This plate closes the roof of a flooded well in a survey boat and holds an echo sounder below and an inertial sensor above in one fixed relation, under up to 285 N of instruments, in fresh and salt water; 60 a year. From the well's centre, with x to port and y aft, the roof is 250 x 300 with an opening of 176 x 226 and M6 threads at (±104; 0, ±86) and (±45; ±129); the sensor has M4 screws at (±68; ±68) and seats for 4 mm dowels at (0; ±60), the sounder M4 screws at (±80; -92, 44), and an anode one at (-80; 112). Three M16 x 1.5 fittings pass through at (-55, 0, 55; 97), and no other hole may let water into the hull.

The instruments' holes must be blind, and that sets the thickness. An M4 thread 7.5 deep needs a drilling of 9 plus its point; in 12 mm of 6061 this leaves 2.4 of solid metal.

Strength and stiffness then come free: 285 N in the middle of the 208 between the side screws gives 14,800 N mm over 6,860 mm³, about 2 MPa, and a sag of 0.02 mm.

The outline of 236 x 286 overlaps the opening by 30 all round, for a seal with the screws in its middle, and clears the well's walls by 7. The three fittings screw into the plate itself, so they need no nuts.

The sensor's holes, the dowel holes and the outline are milled in one setting on the dry face, which keeps the sensor's datums together. The wet face follows, and the plate is anodised against salt water, with the dowel holes and the anode's thread plugged: the layer would tighten the dowels' fit, and cut the anode off from the metal that it protects.

CAD program (OpenSCAD, mm):

```openscad
// Sonar plate. z = 0 is the dry face. The instruments' holes are blind, so that nothing leaks.

$fn = 96;

SIDES = [1, -1];
M6_CLEAR = 6.6;
FITTING_D = 16;
PLATE_SIZE = [236, 286];
PLATE_R = 18;
PLATE_T = 12;
PLATE_SCREWS = [
    for (s = SIDES) for (y = [-86, 0, 86]) [s * 104, y],
    for (s = SIDES) for (e = SIDES) [s * 45, e * 129]
];
IMU_SCREWS = [for (s = SIDES) for (e = SIDES) [s * 68, e * 68]];
DOWELS = [[0, 60], [0, -60]];
DOWEL_D = 4;
HEAD_Y = [-112, 64];
HEAD_SCREW_X = 80;
HEAD_PITCH = 136;
HEAD_SCREWS = [for (s = SIDES) for (e = SIDES) [s * HEAD_SCREW_X, (HEAD_Y[0] + HEAD_Y[1] + e * HEAD_PITCH) / 2]];
PORT_Y = 97;
PLATE_PORTS = [-55, 0, 55];  // air, sonar, probe
ANODE_XY = [-80, 112];
BLIND_TAP = 7.5;
BLIND_DRILL = 9;
M4_CORE = 3.3;
DOWEL_PILOT = 3.8;
eps = 0.01;

// The height of a carbide drill's 140 degree point.
function drill_point(d) = d / 2 / tan(70);

// A hole that is drilled, and then tapped or reamed; it goes down from z = 0.
module blind_hole(d, depth, pilot, pilot_depth) {
    rotate_extrude()
        polygon([
            [0, eps],
            [d / 2, eps],
            [d / 2, -depth],
            [pilot / 2, -depth],
            [pilot / 2, -pilot_depth],
            [0, -pilot_depth - drill_point(pilot)]
        ]);
}

module through_hole(d) {
    translate([0, 0, -PLATE_T - eps])
        cylinder(d = d, h = PLATE_T + 2 * eps);
}

module plate() {
    difference() {
        translate([0, 0, -PLATE_T])
            linear_extrude(PLATE_T)
                offset(r = PLATE_R)
                    square([PLATE_SIZE[0] - 2 * PLATE_R, PLATE_SIZE[1] - 2 * PLATE_R], center = true);

        for (p = PLATE_SCREWS)
            translate(p) through_hole(M6_CLEAR);

        for (x = PLATE_PORTS)
            translate([x, PORT_Y]) through_hole(FITTING_D);

        for (p = IMU_SCREWS)
            translate(p) blind_hole(4, BLIND_TAP, M4_CORE, BLIND_DRILL);

        for (p = concat(HEAD_SCREWS, [ANODE_XY]))
            translate([p[0], p[1], -PLATE_T])
                rotate([180, 0, 0])
                    blind_hole(4, BLIND_TAP, M4_CORE, BLIND_DRILL);

        for (p = DOWELS)
            translate(p) blind_hole(DOWEL_D, BLIND_TAP, DOWEL_PILOT, BLIND_DRILL);
    }
}

plate();
```
